- Carries the lift cylinder of a driverless pallet stacker from below, and passes its push to the chassis.
- Datum: the cylinder's axis, at the underside of the shelf on which the cylinder's base plate rests.
- Load: 39 kN straight down on the axis, at the relief valve's setting.
- Two upright chassis plates stand either side, inner faces 156 mm from the axis. They reach 156 mm below the shelf.
- In front, the steered gearbox sweeps a radius of 118 mm about a vertical axis 131 mm ahead of the datum, growing to 122 mm level with the plates' lower edges.
- On the rear face, a scanner bracket takes two M6 screws, 22 mm either side of the middle and 76 mm down. A cable clip takes one M5 screw, 68 mm to the left (looking rearward) and 86 mm down.
- Indoors, 400 a year.

The push has to cross a 312 mm gap between two plates, so this is a short deep beam standing on edge right under the cylinder's axis. It is laser-cut from 12 mm S355 and welded to both plates and to the shelf.

Taken as simply supported, 39 kN in the middle gives 39 x 312 / 4 = 3.04 kN m. At 106 mm deep the section modulus is 12 x 106² / 6 = 22,500 mm³ and the stress 135 MPa. Half that depth would reach about 540 MPa and yield.

Centred on the axis, the 12 mm plate stays 7 mm clear of the turning gearbox. The bracket's and clip's threads are tapped straight into it, since 12 mm is ample for M5 and M6.

CAD program (build123d, mm):

```python
"""Beam. X runs rearward from the truck's bumper, Y to the left from its middle, Z up from the floor; the brief's datum lies at (369, 0, 301)."""

import math
from build123d import *

BODY_Y = 400
WALL = 5
BODY_TOP = 1322
FRONT_X = 87
BAY_TOP = 150
CHEEK_Y, PLATE = 156, 12
SHELF_UNDER = 301
SEAT_Z = 316
PLATE_TOP = 328
PLATE_BOLTS = ((118, 55), (262, 135), (342, 135))
BULK_X = 287
DOOR_T = 2
DOOR_SCREWS = 168, (500, 1098)  # the lower ones stand above the lowered carriage and the inner mast's tie
HATCH_X = 245
HATCH_Z = 969
SOCKET_V = 2
SOCKET_FACE = -WALL - 6  # back of the frame behind a hatch
SCANNER_X = 110
SCANNER_Y = 398
ROOF_Z = 155
FAN_Y = 140
FAN_Z = 1215
SHELL_INSET = 4.1
SMILE_Z, SMILE_ANGLE = 1082, 7
KNOB_Z = 1148
SLOPE_X = 108
SLOPE_RISE = 1100
CONSOLE_T = 2
SOUNDER_Y = 190
LEDGE_X = 272
LEG_Y = 195
LEG_GAP = 80
LEG_T = 12
PIVOT_HEAD_T = 3
PIVOT_PCD = 32
TANDEM_X = 1165
PIVOT_Z = 50
ROCKER_T = 10
CASTOR_X = 212
CASTOR_Y = 269
DRIVE_X = 238
WHEEL_D = 230
MODULE = 2.5
RING_TEETH = 90
PINION_TEETH = 20
PINION_ANGLE = 240
GAUGE_ANGLE = 120
PINION_Z = 258
SLEW_Z = 291
HUB_PCD = 112
SLEW_PCD = 187
SLEW_HOLES = 12
SLEW_SINK = 8.6
MOTOR_Z = PLATE_TOP
MOTOR_PCD = 124
BRAKE_PCD = 112
BRAKE_TOP = 556
MAST_X = 365
MAST_Y = 365
MAST_DEEP = 120
INNER_X = 369
TIE_X = 293
BAND_X = 247
RAIL_AT = 344
WASHER_T = 1.6
MAST_STOP = (390, 2036)
CROSSHEAD_Z = 2020
CHAIN_Y = 223
PULLEY_Y = 162
ANCHOR_Z = 1852
ANCHOR_Y = 34
CLAMP_Z = 1850
CLAMP_BACK = 43
CARRIAGE_X = 438
HEEL_X = 488
CARRIAGE_TOP = 455
FORK_TOP = 87
JUNCTION_Y = 106
JUNCTION_Z = 410
FLAP_Y = 225
FLAP_Z = 216
COLUMN_X = 187
COLUMN_Y = 80
HEAD_Y = 87
HEAD_Z = 1883
HEAD_TOP = 2084
PERCH_TOP = 2121
LIDAR_X = 158
LIDAR_Z = 2154
SPOT_X = 139
SPOT_Z = 1862
DOME_X = 147
DOME_Z = 1675
DOME_TILT = 12
AERIAL_X, AERIAL_Z = 246, 1392
BATTERY_TOP = 1080
GUSSET_YS = (-177, 145)
PUMP_X = 205
PUMP_Y = 285
PUMP_TOP = 710
PUMP_FLANGE, PUMP_TIES, PUMP_BRACKET_T, PUMP_BOLTS = 12, (47, 52), 5, (82, (635, 675))
MOUNTS = (35, 80)
MOUNT_H = 20
PANEL_X = 269
BOARD_Y = -290
BOARD_Z = 865
BOARD_T = 1.6
BOARD_HOLES = (100, 70)
UNITS = {  # mounting face x, middle y and z, width, height, depth
    "Traction drive": (PANEL_X, -290, 455, 130, 170, 50),
    "Steering drive": (PANEL_X, -330, 645, 75, 120, 40),
    "Main contactor": (PANEL_X, -245, 645, 56, 70, 55),
    "Fuse block": (PANEL_X, -228, 760, 44, 80, 35),
    "Converter": (PANEL_X, -320, 765, 100, 56, 35),
    "Controller": (PANEL_X, -264, 1040, 128, 201, 72),
    "Safety relay": (BULK_X, 224, 1049, 68, 132, 70),
    "Network switch": (BULK_X, 290, 1060, 56, 110, 45),
}
X, Y, Z = Vector(1, 0, 0), Vector(0, 1, 0), Vector(0, 0, 1)
SIDES = (-1, 1)
CUT = Mode.SUBTRACT
STANDING = (Align.CENTER, Align.CENTER, Align.MIN)


def sin(degrees):
    return math.sin(math.radians(degrees))


def cos(degrees):
    return math.cos(math.radians(degrees))


def pose(at, way, across=None):
    """The place at a point whose own Z points along way."""
    return Location(Plane(at, x_dir=across, z_dir=way))


def circle_of(d, count, z, first=0):
    """Points evenly spaced round the steering axis."""
    return [(DRIVE_X + d / 2 * cos(first + k * 360 / count), d / 2 * sin(first + k * 360 / count), z) for k in range(count)]


def outline(*corners):
    """A face inside corners (u, v); a third number rounds that corner."""
    points, turns, edges = [Vector(*c[:2]) for c in corners], [], []
    for k, (corner, p) in enumerate(zip(corners, points)):
        if len(corner) > 2 and corner[2]:
            a, b = (points[k - 1] - p).normalized(), (points[(k + 1) % len(points)] - p).normalized()
            half = math.acos(a.dot(b)) / 2
            reach, bulge = corner[2] / math.tan(half), corner[2] * (1 / math.sin(half) - 1)
            turns.append((p + a * reach, p + (a + b).normalized() * bulge, p + b * reach))
        else:
            turns.append((p,))
    for turn, following in zip(turns, turns[1:] + turns[:1]):
        if len(turn) == 3:
            edges.append(Edge.make_three_point_arc(*turn))
        if (following[0] - turn[-1]).length > 1e-6:
            edges.append(Edge.make_line(turn[-1], following[0]))
    return Face(Wire(edges))


def oblong(u0, u1, v0, v1, r=0):
    return outline((u0, v0, r), (u1, v0, r), (u1, v1, r), (u0, v1, r))


def prism(plane, face, start, end, mode=Mode.ADD):
    return extrude(plane.offset(start) * face, amount=end - start, dir=plane.z_dir, mode=mode)


def front(face, x0, x1, mode=Mode.ADD):
    """Extrudes a sketch in (y, z)."""
    return prism(Plane.YZ, face, x0, x1, mode)


MAST_FRONT = MAST_X - MAST_DEEP / 2
CENTRES = MODULE * (RING_TEETH + PINION_TEETH) / 2
PINION_X, PINION_Y = DRIVE_X + CENTRES * cos(PINION_ANGLE), CENTRES * sin(PINION_ANGLE)
GAUGE_X, GAUGE_Y = DRIVE_X + CENTRES * cos(GAUGE_ANGLE), CENTRES * sin(GAUGE_ANGLE)  # the steering encoder
PIVOT_FACE = ROCKER_T + 1 + LEG_T  # from a pivot pin's tip to its head
AXLE_Z = WHEEL_D / 2
BEAM_X = INNER_X - PLATE / 2
SERVO = Pos(PINION_X, PINION_Y, 0)
GAUGE = Pos(GAUGE_X, GAUGE_Y, 0)
CASTORS = [Pos(CASTOR_X, s * CASTOR_Y, 0) for s in SIDES]
PIVOTS = [pose((TANDEM_X, s * LEG_Y + e * (LEG_GAP / 2 - 1 - ROCKER_T), PIVOT_Z), Y * e, X) for s in SIDES for e in SIDES]
SCANNERS = [*[Pos(SCANNER_X, s * SCANNER_Y, ROOF_Z) * Rot(0, 0, -45 * s) for s in SIDES], Pos(404, 0, ROOF_Z)]
SCANNER_POSTS = [(-14, 0), (0, -18), (0, 18)]
HATCHES = [pose((HATCH_X, s * BODY_Y, HATCH_Z), Y * s, X * -s) for s in SIDES]
AERIALS = [pose((AERIAL_X, s * COLUMN_Y, AERIAL_Z), Y * s, X * -s) for s in SIDES]
FANS = [pose((BULK_X, s * FAN_Y, FAN_Z), -X, Y) for s in SIDES]
SLOPE = Plane((SLOPE_X, 0, SLOPE_X + SLOPE_RISE), x_dir=-Y, z_dir=Z - X).offset(CONSOLE_T)  # the console's face
SOUNDERS = [Pos(LEDGE_X, s * SOUNDER_Y, BODY_TOP + CONSOLE_T) for s in SIDES]
CRESCENT = Plane((FRONT_X + SHELL_INSET, 0, SMILE_Z), x_dir=-Y, z_dir=(-cos(SMILE_ANGLE), 0, sin(SMILE_ANGLE)))
KNOB = CRESCENT.location * Pos(0, KNOB_Z - SMILE_Z)
DOME = pose((DOME_X, 0, DOME_Z), (-cos(DOME_TILT), 0, sin(DOME_TILT)), -Y)
BOARD = pose((PANEL_X - 10, BOARD_Y, BOARD_Z), -X, -Y)
BOARD_POSTS = [(e * BOARD_HOLES[0] / 2, f * BOARD_HOLES[1] / 2) for e in SIDES for f in SIDES]
PANEL_POSTS = [(y, z) for y in (-375, -208) for z in (355, 700, 1175)]
LIDAR_POSTS = [(LIDAR_X + e * 40, s * 40) for e in SIDES for s in SIDES]
HEIGHT_ENCODER = Pos(385, -100, PLATE_TOP)
PUMP = Pos(PUMP_X, PUMP_Y)
EAR_Z = PUMP_TOP + PUMP_FLANGE
MOUNT_Z = EAR_Z - MOUNT_H
CLIP_SIZES = {5: (11.5, 3.62, 272), 10: (13, 5.34, 285)}  # P-clips by cable: reach to the screw, straight run and arc of the liner
CLIP_LEGS = 1.8
CLIP_POST = 10
CLIPS = {5: pose((MAST_FRONT + CLIP_POST, PULLEY_Y, 1875), X, -Y), 10: pose((BEAM_X + PLATE, 55, 215), X, Y)}  # fork, rear scanner
CLIP_SEATS = {d: place * Pos(CLIP_SIZES[d][0], 0) for d, place in CLIPS.items()}


def facing(way, spots):
    return [pose(p, way) for p in spots]


def on(places, spots, z, flip=False):
    """Screws at spots (u, v) of each place, their heads toward its +Z, or its -Z if flipped."""
    return [p * Pos(u, v, z) * Rot(180 * flip, 0, 0) for p in places for u, v in spots]


def corners_of(du, dv):
    return [(e * du, f * dv) for e in SIDES for f in SIDES]


def ears(name):
    """Where an electrical unit is screwed down."""
    x, y, z, w, h, _ = UNITS[name]
    return [(x - 3, y + u, z + e * (h / 2 + 6)) for u in ((-w / 2 + 8, w / 2 - 8) if w > 110 else (0,)) for e in SIDES]


CAP, BUTTON, FLAT = "ISO4762", "ISO7380", "ISO10642"
SCREWS = {  # standard, size, length, places
    "Castor screw": (CAP, 8, 25, on(CASTORS, corners_of(40, 52), BAY_TOP - 6, True)),
    "Pivot screw": (FLAT, 4, 12, on(PIVOTS, [(-PIVOT_PCD / 2, 0), (PIVOT_PCD / 2, 0)], PIVOT_FACE + PIVOT_HEAD_T)),
    "Slewing screw": (CAP, 8, 25, facing(-Z, circle_of(SLEW_PCD, SLEW_HOLES, SLEW_Z + SLEW_SINK))),
    "Hub screw": (CAP, 8, 50, facing(Z, circle_of(HUB_PCD, 6, SEAT_Z - SLEW_SINK))),
    "Drive plate screw": (CAP, 10, 25, facing(Z, [(x, s * y, PLATE_TOP) for x, y in PLATE_BOLTS for s in SIDES])),
    "Motor screw": (CAP, 6, 20, facing(Z, circle_of(MOTOR_PCD, 4, MOTOR_Z + 12, 45))),
    "Brake screw": (CAP, 6, 60, facing(Z, circle_of(BRAKE_PCD, 3, BRAKE_TOP, 60))),
    "Encoder screw": (CAP, 4, 10, facing(Z, circle_of(72, 2, BRAKE_TOP + 3, 90))),
    "Wheel screw": (CAP, 10, 25, facing(-Y, [(DRIVE_X + 35 * cos(a), 10, AXLE_Z + 35 * sin(a)) for a in range(90, 450, 72)])),
    "Servo screw": (CAP, 6, 20, on([SERVO, GAUGE], corners_of(34, 34), PLATE_TOP + 10)),
    "Pinion screw": (CAP, 6, 16, on([SERVO], [(0, 0)], PINION_Z - 1.5, True)),
    "Rod screw": (FLAT, 12, 80, facing(Z, [(INNER_X, 0, CROSSHEAD_Z + 55)])),
    "Mast stop": (BUTTON, 16, 35, [pose((MAST_STOP[0], s * MAST_Y, MAST_STOP[1]), Y * s) for s in SIDES]),
    "Anchor screw": (CAP, 10, 45, facing(X, [(MAST_FRONT + 35, s * CHAIN_Y + e * (ANCHOR_Y - 10), ANCHOR_Z + 15) for s in SIDES for e in SIDES])),
    "Clamp screw": (CAP, 8, 120, facing(X, [(INNER_X + CLAMP_BACK + WASHER_T, s * 43, CLAMP_Z + 10) for s in SIDES])),
    "Wire encoder screw": (CAP, 5, 12, on([HEIGHT_ENCODER], [(0, -38), (0, 38)], 4)),
    "Guard screw": (BUTTON, 6, 16, facing(-X, [(BULK_X - WASHER_T, s * RAIL_AT, 1372 + k * 160) for s in SIDES for k in range(4)])),
    "Door screw": (BUTTON, 5, 8, facing(X, [(TIE_X + DOOR_T, s * DOOR_SCREWS[0], z) for s in SIDES for z in DOOR_SCREWS[1]])),
    "Column screw": (CAP, 6, 10, facing(-X, [(BULK_X - 3, s * 55, z) for s in SIDES for z in (1175, 1265)])),
    "Column top screw": (CAP, 6, 16, facing(-X, [(BULK_X - 3, s * 60, 1826) for s in SIDES])),
    "Column cover screw": (BUTTON, 4, 8, [pose((214, s * COLUMN_Y, 1337 + k * 255), Y * s) for s in SIDES for k in range(3)]),
    "Aerial screw": (CAP, 4, 12, on(AERIALS, [(-12, 0), (12, 0)], 4)),
    "Head screw": (CAP, 6, 10, facing(-X, [(BAND_X - 3, s * 102, z) for s in SIDES for z in (2012, 2062)])),
    "Head front screw": (BUTTON, 4, 8, [pose((x, s * HEAD_Y, z), Y * s) for s in SIDES for x, z in ((105, 2010), (123, 1935))]),
    "Perch screw": (BUTTON, 4, 8, facing(-Z, [(71, y, HEAD_TOP - 3) for y in (-60, 0, 60)])),
    "Stay screw": (CAP, 4, 45, facing(Z, [(215, s * 58, PERCH_TOP) for s in SIDES])),
    "Cage screw": (BUTTON, 4, 8, facing(Z, [(x, s * 90, PERCH_TOP + 2) for x in (86, 216) for s in SIDES])),
    "Lidar plate screw": (CAP, 4, 8, on([Location()], LIDAR_POSTS, LIDAR_Z)),
    "Lidar screw": (CAP, 4, 10, on([Pos(LIDAR_X, 0)], [(-20, -20), (20, 20)], LIDAR_Z - 3, True)),
    "Spot bracket screw": (BUTTON, 4, 8, facing(-Z, [(x, 0, HEAD_Z - 3) for x in (153, 175)])),
    "Spot screw": (BUTTON, 5, 10, [pose((SPOT_X, s * 23, SPOT_Z), Y * s) for s in SIDES]),
    "Dome fork screw": (BUTTON, 4, 8, facing(-X, [(COLUMN_X - 3, s * 18, z) for s in SIDES for z in (1638, 1708)])),
    "Dome tilt screw": (BUTTON, 4, 8, [pose((x, s * 39, z), Y * s) for s in SIDES for x, z in ((167, 1692), (163, 1664))]),
    "Dome screw": (CAP, 3, 8, on([DOME], corners_of(18, 24), -3, True)),
    "Scanner screw": (BUTTON, 4, 10, on(SCANNERS, SCANNER_POSTS, 3)),
    "Scanner bracket screw": (CAP, 6, 12, facing(X, [(BEAM_X + PLATE + 3, s * 22, 225) for s in SIDES])),
    "Socket screw": (CAP, 4, 8, on(HATCHES, [(-32, SOCKET_V), (32, SOCKET_V)], SOCKET_FACE - 3, True)),
    "Console screw": (BUTTON, 5, 8, facing(Z, [(LEDGE_X, s * y, BODY_TOP + CONSOLE_T) for s in SIDES for y in (122, 340)])),
    "Cover screw": (BUTTON, 4, 8, on([SLOPE.location], [(90, 24), (-90, 24)], 0)),
    "Sounder screw": (CAP, 4, 10, on(SOUNDERS, [(0, -47), (0, 47)], 3)),
    "Fan screw": (CAP, 4, 30, on(FANS, corners_of(41.25, 41.25), 25)),
    "Pump mount screw": (CAP, 6, 10, on([PUMP], corners_of(*MOUNTS), MOUNT_Z - PUMP_BRACKET_T, True) + on([PUMP], corners_of(*MOUNTS), EAR_Z + PUMP_BRACKET_T)),
    "Pump tie screw": (CAP, 6, 100, on([PUMP], corners_of(*PUMP_TIES), EAR_Z + PUMP_BRACKET_T)),
    "Tray screw": (CAP, 6, 10, facing(-X, [(BULK_X - 4, y + 22, z) for y in GUSSET_YS for z in (604, 676)])),
    "Pump bracket screw": (CAP, 6, 12, facing(-X, [(BULK_X - PUMP_BRACKET_T, PUMP_Y + s * PUMP_BOLTS[0], z) for s in SIDES for z in PUMP_BOLTS[1]])),
    "Battery clamp screw": (CAP, 6, 10, facing(-X, [(BULK_X - 4, s * 72, BATTERY_TOP + 44) for s in SIDES])),
    "Disconnect screw": (BUTTON, 5, 10, on([KNOB], [(-22, 0), (22, 0)], -22)),
    "Panel screw": (CAP, 6, 12, facing(-X, [(PANEL_X, y, z) for y, z in PANEL_POSTS])),
    "Unit screw": (CAP, 4, 8, facing(-X, [p for name in UNITS for p in ears(name)])),
    "Board screw": (CAP, 3, 6, on([BOARD], BOARD_POSTS, BOARD_T)),
    "Clip screw": (CAP, 5, 8, on(CLIP_SEATS.values(), [(0, 0)], CLIP_LEGS)),
    "Hinge screw": (BUTTON, 4, 8, facing(X, [(HEEL_X + 2, s * FLAP_Y + e * 18, FLAP_Z + 16) for s in SIDES for e in SIDES])),
    "Camera screw": (FLAT, 5, 12, facing(Z, [(465, s * 60, CARRIAGE_TOP) for s in SIDES])),
    "Junction screw": (CAP, 4, 10, facing(-X, [(CARRIAGE_X - 4, JUNCTION_Y + s * 42, JUNCTION_Z) for s in SIDES])),
    "Tip screw": (FLAT, 4, 16, facing(Z, [(x, s * LEG_Y, FORK_TOP) for s in SIDES for x in (1646, 1666)])),
}


def tap(name, place=Location(), past=6):
    """Tapped holes for these screws, which run on past their tips."""
    _, d, length, places = SCREWS[name]
    with Locations(*[place.inverse() * p for p in places]):
        Cylinder(d / 2, length + past, rotation=(180, 0, 0), align=STANDING, mode=CUT)


with BuildPart() as beam:
    front(oblong(-CHEEK_Y, CHEEK_Y, 195, SHELF_UNDER), BEAM_X, BEAM_X + PLATE)
    tap("Scanner bracket screw")
    tap("Clip screw")

result = beam.part
```
